Seen from the front of a surge-protection plug, with its underside as z 0 and its middle as x 0, this conductor takes current from a socket to a thermal disconnector. The socket grips a blade 7 × 0.8 at x 12.5 down to z −10.5, and a floor notch 5.2 wide (z 0.1 to 2.1) lies above it. The disconnector's foot, 10 wide at x −3, is attached to its front between z 2.6 and 6.4. Behind it is a plastic web with two studs at x ±11.8, z 7.8, which are 2 in diameter until they are heat-staked over the part and swell to 2.2. There is room on the web within x ±15.5 up to z 17, except between x −8 and 2, where the disconnector bends back to the web above z 6.8. It must pass 30 kA pulses (8/20 µs) and keep plugging forces off the disconnector's joint; 400,000 are made a year.

Plugging forces must end in the plastic web, not in the disconnector. So the blade spreads into two pads, 6.4 mm wide, one on each stud. With the studs 23.6 mm apart, a push on the blade can't turn the part.

An arm joins the pads and carries the disconnector's foot. It is 4 mm high, and at 0.8 mm thickness its 3.2 mm² is the part's smallest section. A 30 kA pulse, about 12,600 A²s, warms it by some 8 K, which is harmless. The neck through the floor is 5 mm wide.

Everything lies in one plane, so the part is pierced and blanked from 0.8 mm strip without a bend. CuCr1Zr stands up to the socket's grip better than soft copper. The blade's tip has 1.5 mm corner radii as a lead-in. Tin goes on after the disconnector is welded to it.

The model, in build123d:

```python
"""Blade contact, drawn lying flat: Y is the height z above the plug's underside, and the back, which lies on the web, is at Z 0."""

from build123d import *

PLAY = 0.2
CUT = Mode.SUBTRACT
BLADE_X, BLADE_W, BLADE_T, BLADE_L, NECK_W = 12.5, 7, 0.8, 10.5, 5
FLOOR_Z = (0.1, 2.1)
NECK_Z = (FLOOR_Z[0] - PLAY, FLOOR_Z[1] + 0.3)
STUDS = [(-11.8, 7.8), (11.8, 7.8)]
STUD_D = 2.2
PAD_W = 6.4
PAD_Z = 11.2
ARM_Z = 6.4


def span(middle, size):
    return middle - size / 2, middle + size / 2


def patch(u, v, mode=Mode.ADD):
    """A rectangle between two pairs of limits, in the open sketch."""
    with Locations((sum(u) / 2, sum(v) / 2)):
        Rectangle(abs(u[1] - u[0]), abs(v[1] - v[0]), mode=mode)


def blade_outline():
    """The front blade: tongue, neck, two pads for the studs, and the arm that carries the disconnect strip"""
    with BuildSketch() as outline:
        patch(span(BLADE_X, BLADE_W), (-BLADE_L, NECK_Z[0]))
        patch(span(BLADE_X, NECK_W), NECK_Z)
        patch((STUDS[0][0], BLADE_X), (NECK_Z[1], ARM_Z))
        for x, _ in STUDS:
            patch(span(x, PAD_W), (NECK_Z[1], PAD_Z))
        fillet(outline.vertices().group_by(Axis.Y)[0], 1.5)
        fillet([v for v in outline.vertices() if v.Y > -1], 0.4)
        with Locations(STUDS):
            Circle(STUD_D / 2, mode=CUT)
    return outline.sketch


with BuildPart() as blade:
    extrude(blade_outline(), BLADE_T)

result = blade.part
```
